- Port half of the removable cover under a drone's body, round a hanging camera. It meets the other half at the centre plane, x 0.
- Datum: y aft, z up from the ground.
- The opening runs from y 383 to 678 and up the flank to z 157, with 20 mm corners. The panel continues the body's curved surface, about 104 mm from centre at the opening's upper edge.
- A rim behind the opening lies 1.7 mm under the outer surface. Its M3 inserts sit 3.5 mm under that surface, at y 430, 535 and 640, z 145.
- The camera unit is 120 mm across on a vertical axis at y 516, x 0. It moves slightly on soft mounts.
- An 8 W radio above y 650 draws its cooling air through this cover.
- Light air load; −10 to 40 °C, dry.
- Quantity: 100 a year.

This is a doubly curved skin with local thick spots, needed in small numbers. Sintered PA12 gives both without a tool.

The wall is 1.5 mm, and the edge stands 0.4 mm inside the opening so that the panel drops out freely. Half of a 126 mm hole surrounds the camera, leaving 3 mm for movement on its mounts.

A screw head recessed 1.4 mm would leave only 0.1 mm of the plain wall under it. Each of the three screws therefore has a 9 mm pad reaching 3.5 mm deep. That leaves 2.1 mm under the head and brings the pad down to the insert's face.

Three slots of 4 × 24 mm at y 630 let in the radio's air. Together they open 288 mm² in this half, close to the radio, and stay narrow enough to keep fingers out.

The part in CadQuery (millimetres):

```python
"""Port belly panel."""

import math
import cadquery as cq

SEAM = 0.4  # gap round a cover
M3_CLEAR = 3.4
WAIST = 215
POD = (
    (-76, 0, 226, 226, 226, 2.2, 2.2),
    (-71, 21, 210, 243, 226, 2.3, 2.3),
    (-58, 39, 198, 259, 225, 2.4, 2.5),
    (-26, 63, 182, 286, 222, 2.7, 2.9),
    (24, 87, 165, 320, 218, 3.2, 3.6),
    (74, 101, 153, 343, 216, 3.8, 4.0),
    (122, 106, 146, 355, WAIST, 4.4, 4.3),
    (230, 108, 137, 364, WAIST, 4.8, 4.4),
    (330, 108, 130, 361, WAIST, 5.0, 4.4),
    (480, 108, 120, 349, WAIST, 5.0, 4.0),
    (640, 107, 111, 333, WAIST, 5.0, 3.6),
    (780, 101, 107, 314, WAIST, 4.4, 3.2),
    (920, 86, 112, 292, WAIST, 3.6, 2.9),
    (1060, 61, 138, 265, WAIST, 2.9, 2.6),
    (1180, 36, 175, 242, WAIST, 2.4, 2.4),
    (1240, 19, 198, 229, WAIST, 2.2, 2.2),
    (1262, 0, WAIST, WAIST, WAIST, 2.1, 2.1),
)
POD_WALL = 1.5
DRAFT = 1.8
BELLY_PANEL, BELLY_TOP, BELLY_R = (383, 678), 157, 20
BELLY_SCREWS, BELLY_SCREW_Z = (430, 535, 640), 145
HEAD_DEPTH, SEAT_DEPTH = 1.4, 3.5  # of a cover screw's head and of its insert, under the skin
VENT = (4, 24)
VENT_PITCH = 9
INLET_Y = 630
BALL_D = 120
BALL_AT = (0, 516, 70)


def rod(plane, d, z0, z1):
    """A cylinder from z0 to z1 on a plane."""
    return cq.Workplane(plane).workplane(offset=z0).circle(d / 2).extrude(z1 - z0)


def spread(rows, y):
    """Stations as angles from tip to tip, so that both ends close round."""
    return math.acos(min(1, max(-1, 1 - 2 * (y - rows[0][0]) / (rows[-1][0] - rows[0][0]))))


def row_at(rows, y):
    """The row at station y, on curves that pass through the given rows and never overshoot them."""
    keys = [spread(rows, r[0]) for r in rows]
    steps = [b - a for a, b in zip(keys, keys[1:])]
    rates = [[(v - u) / h for u, v in zip(a[1:], b[1:])] for a, b, h in zip(rows, rows[1:], steps)]
    slopes = [rates[0], *([2 * p * q / (p + q) if p * q > 0 else 0 for p, q in zip(a, b)] for a, b in zip(rates, rates[1:])), rates[-1]]
    at = spread(rows, y)
    k = min(sum(key <= at for key in keys) - 1, len(steps) - 1)
    h = steps[k]
    t = (at - keys[k]) / h
    return [(1 + 2 * t) * (1 - t) ** 2 * a + t * (1 - t) ** 2 * h * p + t * t * (3 - 2 * t) * b + t * t * (t - 1) * h * q for a, b, p, q in zip(rows[k][1:], rows[k + 1][1:], slopes[k], slopes[k + 1])]


def skin_point(y, turn):
    """The point of the skin at station y, turn degrees round from the port waist. The pod has draft from its seam at the waist."""
    half, low, high, waist, n_low, n_high = row_at(POD, y)
    c, s = math.cos(math.radians(turn)), math.sin(math.radians(turn))
    depth, n = (high - waist, n_high) if s > 0 else (waist - low, n_low)
    reach = (abs(c) ** n + abs(s) ** n) ** (-1 / n)
    lean = math.tan(math.radians(DRAFT)) * reach
    half -= lean * abs(s) * depth
    return cq.Vector(half * reach * c, y, waist + depth * reach * s)


def skin_normal(y, turn):
    along = skin_point(y + 0.05, turn) - skin_point(y - 0.05, turn)
    return along.cross(skin_point(y, turn + 0.5) - skin_point(y, turn - 0.5)).normalized()


def hoop(y, wall, flat=False, count=40):
    """The closed outline at station y, wall inside the skin."""
    points = [skin_point(y, a) - skin_normal(y, a) * wall for a in (360 * k / count - 135 for k in range(count))]
    if flat:
        level = sum(p.y for p in points) / count
        points = [cq.Vector(p.x, level, p.z) for p in points]
    edge = cq.Edge.makeSpline(points, periodic=True, parameters=list(range(count + 1)))
    return cq.Wire.assembleEdges([edge])


def body(wall=0.0, count=44):
    """The smooth solid through the rows, or the room inside a wall."""
    y0, y1 = POD[0][0], POD[-1][0]
    ys = [y0 + (y1 - y0) * (1 - math.cos(0.03 + (math.pi - 0.06) * k / count)) / 2 for k in range(count + 1)]
    loft = cq.Solid.makeLoft([hoop(y, wall, flat=y in (ys[0], ys[-1])) for y in ys])
    return cq.Workplane(obj=loft)


def pod_turn(y, test, low, high):
    """The angle round the pod, between low and high, at which test turns true."""
    for _ in range(30):
        middle = (low + high) / 2
        low, high = (low, middle) if test(skin_point(y, middle)) else (middle, high)
    return low


def station(y, z):
    """A plane on the pod's port skin, z out of it."""
    turn = pod_turn(y, lambda p: p.z > z, -90, 90)
    return cq.Plane(skin_point(y, turn), normal=skin_normal(y, turn))


def belly_prism():
    """The port half of the panel's outline, inside its seam."""
    y0, y1 = BELLY_PANEL[0] + SEAM, BELLY_PANEL[1] - SEAM
    z0, z1 = 50, BELLY_TOP - SEAM
    return (
        cq.Workplane("YZ", origin=(0, (y0 + y1) / 2, (z0 + z1) / 2))
        .rect(y1 - y0, z1 - z0)
        .extrude(120)
        .edges("|X")
        .fillet(BELLY_R - SEAM)
    )


def screw_pads(cover, stations):
    """On a cover: a flat pad, and a recess for a button head."""
    for plane in stations:
        cover = (
            cover.union(rod(plane, 9, -SEAT_DEPTH, -0.8))
            .cut(rod(plane, 6.4, -HEAD_DEPTH, 2))
            .cut(rod(plane, M3_CLEAR, -6, 0))
        )
    return cover


def vents(y, z0, z1):
    return (
        cq.Workplane("XY", origin=(0, y, z0))
        .pushPoints([(k * VENT_PITCH, 0) for k in (0.5, 1.5, 2.5)])
        .rect(*VENT)
        .extrude(z1 - z0)
    )


def make_belly_panel():  # in two halves, bonded along the keel
    panel = body().intersect(belly_prism()).cut(body(POD_WALL))
    panel = screw_pads(panel, [station(y, BELLY_SCREW_Z) for y in BELLY_SCREWS])
    return panel.cut(rod(cq.Plane(BALL_AT), BALL_D + 6, 0, 80)).cut(vents(INLET_Y, 100, 130))


result = make_belly_panel()
```
